This housing carries the feed gears of a thickness planer and the right-hand bearing of its cutterhead, and is mounted on the outside of the head's cheek, in an 82 mm bore centred on the cutterhead. Measured rearward and upward from that axis, three gear shafts lie at (0, -37), (30.3, -58.2) and (-1.7, -76.7) mm, their inner ends in bushes 12 mm outside that reach from 3 to 13 mm out from the cheek; gears up to 61.4 mm across need the space from there to 82 mm, a lid carries the outer ends, and M8 threads in the cheek are at (±50, 8) and (±28, 44). The bearing, 25 x 52 x 15 mm and sealed on both sides, lies 11 to 26 mm inside the cheek and must let the 645 mm cutterhead grow with heat, a 16.6 mm pinion already on the shaft has to pass through, grease must stay in and dust out, and 600 are made a year.

The housing has to hold four axes in place and close a deep, odd-shaped room. Sand-cast iron gives that in one piece. The room is open towards the lid, with 1 degree of draft, so it needs no loose core.

A spigot, 81.95 mm in diameter and 26 mm long, centres the housing in the head. It is cast solid and bored for the bearing, so seat and spigot can be cut together and share an axis. The seat is 16 mm deep for a 15 mm bearing. A 40 degree rise lengthens the cutterhead by 0.3 mm, and the spare millimetre takes that. A 24 mm hole lets the pinion through.

The floor is 10 mm thick, and the bush seats go 7 mm into it, so they stay blind and hold the grease. The rim is 12 mm thick, enough for five M6 threads and two 5 mm dowel holes down its middle. The dowels put the lid's bearings in line. Four ears take the M8 screws, and two M10 threaded holes in the wall are for packing in grease.

The model, in FreeCAD:

```python
"""Gearbox: x rearward and y upward from the cutterhead's axis, z (UP here) outward from the head's cheek."""

import math
import FreeCAD as App
import Part
from FreeCAD import Vector

SIDES = (1, -1)
UP, DOWN = (0, 0, 1), (0, 0, -1)
PITCH = {4: 0.7, 5: 0.8, 6: 1, 8: 1.25, 10: 1.5, 12: 1.75, 16: 2, 20: 2.5}


def polar(r, angle, centre=(0, 0)):
    return centre[0] + r * math.cos(math.radians(angle)), centre[1] + r * math.sin(math.radians(angle))


# Holes are (kind, d, depth, along, spots); kind: drill, ream or tap
CENTRES, TRAIN_ANGLES = 37, (-90, -35, -150)
SHAFT_B = polar(CENTRES, TRAIN_ANGLES[0])
SHAFT_C = polar(CENTRES, TRAIN_ANGLES[1], SHAFT_B)
SHAFT_D = polar(CENTRES, TRAIN_ANGLES[2], SHAFT_C)
CASE_FLOOR = 10
CASE_H = 84
CASE_WALL = 12
SPIGOT_D = 82
SPIGOT_L = 26
BUSH_SEAT = 7
CASE_ROOM = [((0, 0), 21), (SHAFT_B, 35), (SHAFT_C, 35), (SHAFT_D, 35)]
CASE_EARS = [(x * i, y) for i in SIDES for x, y in ((50, 8), (28, 44))]
LID_BOLTS = ("tap", 6, 14, DOWN, [(*polar(CASE_ROOM[k][1] + CASE_WALL / 2, a, CASE_ROOM[k][0]), CASE_H) for k, a in ((0, 95), (1, 170), (3, 215), (3, 285), (2, 25))])
DOWELS = [polar(CASE_ROOM[k][1] + CASE_WALL / 2, a, CASE_ROOM[k][0]) for k, a in ((0, 140), (3, 250))]
CASE_DOWELS = ("ream", 5, 10, DOWN, [(*spot, CASE_H) for spot in DOWELS])
OIL_HOLES = [("tap", 10, 17, (*polar(-1, a), 0), [(*polar(35 + CASE_WALL + 1, a, centre), 45)]) for centre, a in ((SHAFT_C, 20), (SHAFT_D, 270))]


def disc(d, z0, z1, centre=(0, 0)):
    return Part.makeCylinder(d / 2, z1 - z0, Vector(*centre, z0))


def pilot(kind, d, depth):
    """Diameter and full depth of the drill."""
    if kind == "tap":
        return round(d - PITCH[d] + 0.01, 1), depth + 2 * PITCH[d]
    return (d - 0.25, depth + 1) if kind == "ream" else (d, depth)


def drill(body, *groups):
    for kind, d, depth, along, spots in groups:
        pilot_d, pilot_depth = pilot(kind, d, depth)
        step = [(d / 2, depth), (pilot_d / 2, depth)] if kind != "drill" else []
        profile = [(0, -1), (d / 2, -1), *step, (pilot_d / 2, pilot_depth), (0, pilot_depth + 0.3 * pilot_d)]
        outline = Part.makePolygon([Vector(x, 0, z) for x, z in profile + profile[:1]])
        tool = Part.Face(outline).revolve(Vector(0, 0, 0), Vector(0, 0, 1), 360)
        turn = App.Rotation(Vector(0, 0, 1), Vector(*along))
        for spot in spots:
            placed = tool.copy()
            placed.Placement = App.Placement(Vector(*spot), turn)
            body = body.cut(placed)
    return body


def wraps(wheels):
    """(centre, radius, first angle, sweep) of a band that runs anticlockwise."""
    ways = [math.degrees(math.atan2(b[1] - a[1], b[0] - a[0]) - math.acos((r - s) / math.dist(a, b))) for (a, r), (b, s) in zip(wheels, wheels[1:] + wheels[:1])]
    return [(c, r, ways[k - 1], (ways[k] - ways[k - 1]) % 360) for k, (c, r) in enumerate(wheels)]


def band(wheels, z, grow=0):
    """The outline of such a band at height z."""
    arcs = wraps(wheels)
    c, r, first, sweep = arcs[-1]
    last = Vector(*polar(r + grow, first + sweep, c), z)
    edges = []
    for c, r, first, sweep in arcs:
        start = Vector(*polar(r + grow, first, c), z)
        edges.append(Part.makeLine(last, start))
        edges.append(Part.makeCircle(r + grow, Vector(*c, z), Vector(0, 0, 1), first, first + sweep))
        last = Vector(*polar(r + grow, first + sweep, c), z)
    return Part.Wire(edges)


def drafted(wheels, z, height, taper, grow=0):
    """A solid band that narrows by the taper from z to z + height."""
    shrink = abs(height) * math.tan(math.radians(taper))
    return Part.makeLoft([band(wheels, z, grow), band(wheels, z + height, grow - shrink)], True, True)


CASE_HULL = [CASE_ROOM[k] for k in (0, 1, 3, 2)]


def gearbox_pattern():
    """Parted 2 below the flange's seat."""
    hull = drafted(CASE_HULL, -2, CASE_H + 4, 1, CASE_WALL + 1.5)
    ears = drafted([(CASE_EARS[k], 9) for k in (0, 1, 3, 2)], -2, CASE_FLOOR + 2, 2)
    flange_r = (SPIGOT_D + 4) / 2
    flange_h = CASE_FLOOR + 2
    flange = Part.makeCone(flange_r, flange_r - flange_h * math.tan(math.radians(1)), flange_h, Vector(0, 0, -2))
    room = drafted(CASE_HULL, CASE_H + 2, CASE_FLOOR - CASE_H - 2, 1)
    return hull.fuse(ears).fuse(flange).cut(room)


RIGHT_BEARING = (52, -10)
PINION_CLEARANCE = 24
BUSH_D = 12
CASE_CLEARANCE = ("drill", 9, CASE_FLOOR + 1, UP, [(*spot, 0) for spot in CASE_EARS])

bushes = [disc(BUSH_D, CASE_FLOOR - BUSH_SEAT, CASE_FLOOR, shaft) for shaft in (SHAFT_B, SHAFT_C, SHAFT_D)]

body = gearbox_pattern().common(Part.makeBox(200, 250, CASE_H, Vector(-100, -150, 0)))
body = body.fuse(disc(SPIGOT_D - 0.05, -SPIGOT_L, 0)).removeSplitter()
body = body.cut(disc(RIGHT_BEARING[0], -SPIGOT_L, RIGHT_BEARING[1]))
body = body.cut(disc(PINION_CLEARANCE, -SPIGOT_L, CASE_FLOOR))
for bush in bushes:
    body = body.cut(bush)

result = drill(body, CASE_CLEARANCE, LID_BOLTS, CASE_DOWELS, *OIL_HOLES).removeSplitter()
Part.show(result)
```
